- Closes the front of a pipette controller's head, above the nose, and completes its ball shape.
- Datum: nose axis and ball centre; x backward, z up, in mm.
- Band below: a ring of 23 outer radius running into an oval 40 wide; rim 2 wide, on a sphere of 428 radius, crest at z 5.
- Its four catches: 4 wide, lower faces 5 under the rim, inner faces at y ±20 (x 0) and ±15.3 (x 36).
- Its floor: 6.4 under the rim, with a window through it below each catch, 5.6 wide and reaching 2.3 inward of the catch's inner face.
- The ball's lower half, under the band, has 22.3 radius.
- Behind, a battery lid slides 5 back; its front edge is an arc of 26 radius about x 68, its lap runs 2.5 forward under the cover.
- Keep clear: keels at y ±4.4 to 5.6, from x 12, 2.5 above the rim.
- Loads: handling, light upward push of the lap. Fitted once.
- Splashes, 70% ethanol, 10 to 40 °C.
- Quantity: 20,000 a year.

Since the cover goes on once and carries only light loads, it needs no screws. It is an ABS moulding with a 1.7 mm wall: a ball of 22.3 mm radius that runs back into a low crown, high enough to pass over the keels.

Four hooks, 5 mm wide and 0.9 mm thick at the tip, hang inside the band. Their barbs stand out 0.7 mm and start 0.15 mm from the catches, so each laps 0.55 mm and bends by that much as it snaps in. Each barb has 0.2 mm of room under its catch. With none, a small error along the curved rim could keep one of the four from latching. The price is that the cover can lift by 0.2 mm.

The rear edge follows the lid's arc and lies over its lap, so it holds the front of the lid down and a drip at the seam lands on the lap.

The model, in CadQuery:

```python
"""Cover."""

import cadquery as cq
from math import asin, cos, degrees, hypot, pi, radians, sin, sqrt, tan

DRAFT = 0.6
LEAN = tan(radians(DRAFT))
BALL_R = 22.3
DECK_R = 420
DECK_Z = -3
RING_R, OVAL_L, OVAL_W, OVAL_FULL = 23, 67.5, 20, 0.4  # the band's plan: a ring and an oval
BAND_H = 8
BAND_WALL = 2
CROWN, COVER_EDGE, COVER_WALL = 7.2, 0.8, 1.7
LID_X, LID_R = 42, 26  # the battery lid's curved front edge
COVER_HOOKS, HOOK_W, HOOK_T, BARB, COVER_CATCH = (0, 36), 5, 0.9, 0.7, 3
COVER_ROOM = 0.2  # between barb and catch


def deck_z(x, y=0, h=0):
    return DECK_Z - DECK_R + sqrt((DECK_R + h) ** 2 - x * x - y * y)


def deck(h=0):
    """All that lies under the level h above the band's underside."""
    return cq.Workplane().sphere(DECK_R + h).rotate((0, 0, 0), (1, 0, 0), 90).translate((0, 0, DECK_Z - DECK_R))


def ball(inset=0):
    return cq.Workplane().sphere(BALL_R - inset).rotate((0, 0, 0), (0, 1, 0), 90)


def block(x0, x1, y0, y1, z0, z1):
    return cq.Workplane(origin=(x0, y0, z0)).box(x1 - x0, y1 - y0, z1 - z0, centered=False)


def drafted(x0, x1, y0, y1, z0, z1, lean=LEAN):
    """A block with these sizes at z0 that grows toward z1."""
    g = lean * (z1 - z0)
    return (
        cq.Workplane(origin=((x0 + x1) / 2, (y0 + y1) / 2, z0))
        .rect(x1 - x0, y1 - y0)
        .workplane(offset=z1 - z0)
        .rect(x1 - x0 + 2 * g, y1 - y0 + 2 * g)
        .loft(ruled=True)
    )


def oval(t, inset):
    return OVAL_L - (OVAL_L - inset) * cos(t), (OVAL_W - inset) * sin(t) * sqrt(1 + OVAL_FULL * cos(t) ** 2)


def fullness(x):
    """The square of the oval's width at x, as a share of its greatest."""
    s = x / OVAL_L - 1
    return (1 - s * s) * (1 + OVAL_FULL * s * s)


def skin(grid, inset):
    """A smooth face through rows of points, or the face that lies inset behind it."""
    face = cq.Face.makeSplineApprox(grid, minDeg=3)
    return skin([[p - face.normalAt(p) * inset for p in row] for row in grid], 0) if inset else face


def crown(inset):
    high = lambda x, y: BAND_H + COVER_EDGE + CROWN * (fullness(x) - (y / OVAL_W) ** 2)
    face = skin([[cq.Vector(x, y, deck_z(x, y, high(x, y))) for y in range(-24, 25, 6)] for x in range(0, 151, 10)], inset)
    parts = block(8, 140, -21, 21, -60, 30).val().split(face).Solids()
    return cq.Workplane(obj=min(parts, key=lambda s: s.Center().z))


def keyhole_outline(inset, lean, z):
    """The ring and the oval at the level z, joined by a fillet on each side."""
    ring_r, fillet_r = RING_R - inset - z * lean, 7 + inset
    points = [cq.Vector(*oval(k * pi / 16, inset + z * lean), z) for k in range(32)]
    edge = cq.Edge.makeSpline(points, periodic=True)

    # the fillet's centre lies fillet_r outside both the oval and the ring
    low, high = 0, 0.25
    for _ in range(40):
        d = (low + high) / 2
        centre = edge.positionAt(d) + cq.Vector(0, 0, 1).cross(edge.tangentAt(d)) * fillet_r
        if hypot(centre.x, centre.y) < ring_r + fillet_r:
            low = d
        else:
            high = d

    tail = edge.trim(edge.paramAt(d), edge.paramAt(1 - d))
    start, end = tail.startPoint(), tail.endPoint()
    share = ring_r / (ring_r + fillet_r)
    touch = cq.Vector(centre.x * share, centre.y * share, z)
    middle = centre + ((start - centre) + (touch - centre)).normalized() * fillet_r
    touch2, middle2 = cq.Vector(touch.x, -touch.y, z), cq.Vector(middle.x, -middle.y, z)
    return cq.Wire.assembleEdges(
        [
            tail,
            cq.Edge.makeThreePointArc(end, middle2, touch2),
            cq.Edge.makeThreePointArc(touch2, cq.Vector(-ring_r, 0, z), touch),
            cq.Edge.makeThreePointArc(touch, middle, start),
        ]
    )


def keyhole(inset, lean):
    """The band's plan as a tall prism that narrows upward by lean."""
    return cq.Workplane(obj=cq.Solid.makeLoft([keyhole_outline(inset, lean, z) for z in (-30, 25)], True))


def hook_place(x):
    """y of a hook's outer face and z of its catch."""
    y = (OVAL_W * sqrt(min(fullness(x - HOOK_W / 2), fullness(x + HOOK_W / 2))) if x else RING_R - 0.15) - BAND_WALL - 1
    return y, deck_z(x, y, COVER_CATCH)


def under_rim(x):
    """What lies under the small flat of the rim over a hook's barb."""
    return (
        block(-3, 5, -60, 60, -12, 0)
        .rotate((0, 0, 0), (0, 1, 0), degrees(asin(x / DECK_R)))
        .translate((x, 0, deck_z(x, hook_place(x)[0] - 1, BAND_H)))
    )


def hook(x):
    y, z = hook_place(x)
    catch = z - COVER_ROOM
    # the cover's barbs snap in once
    barb = (
        cq.Workplane("YZ", origin=(x, 0, 0))
        .polyline([(y - 0.5, z - 2.05), (y, z - 2.05), (y + BARB, z - 0.85), (y + BARB, catch), (y - 0.5, catch)])
        .close()
        .extrude(2, both=True)
    )
    return (
        drafted(x - HOOK_W / 2, x + HOOK_W / 2, y - HOOK_T, y, z - 2.2, z + 14)
        .union(block(x - 2.3, x + 2.3, y - 0.5, y + 1.2, z, z + 14).cut(under_rim(x)))
        .intersect(crown(0.6) if x else ball(0.6))
        .union(barb)
    )


def lid_plan():
    """A tall prism of all that lies behind the lid's seam."""
    return cq.Workplane(origin=(LID_X + LID_R + 50, 0, -30)).slot2D(100 + 2 * LID_R, 2 * LID_R).extrude(60)


cap = (
    crown(0)
    .intersect(keyhole(1, 0.02))
    .union(ball())
    .cut(deck(BAND_H))
    .cut(crown(COVER_WALL).intersect(keyhole(BAND_WALL + 0.2, 0.02)))
    .cut(ball(COVER_WALL))
    .cut(lid_plan())
)
for x in COVER_HOOKS:
    arm = hook(x)
    cap = cap.cut(under_rim(x)).union(arm).union(arm.mirror("XZ"))

result = cap
```
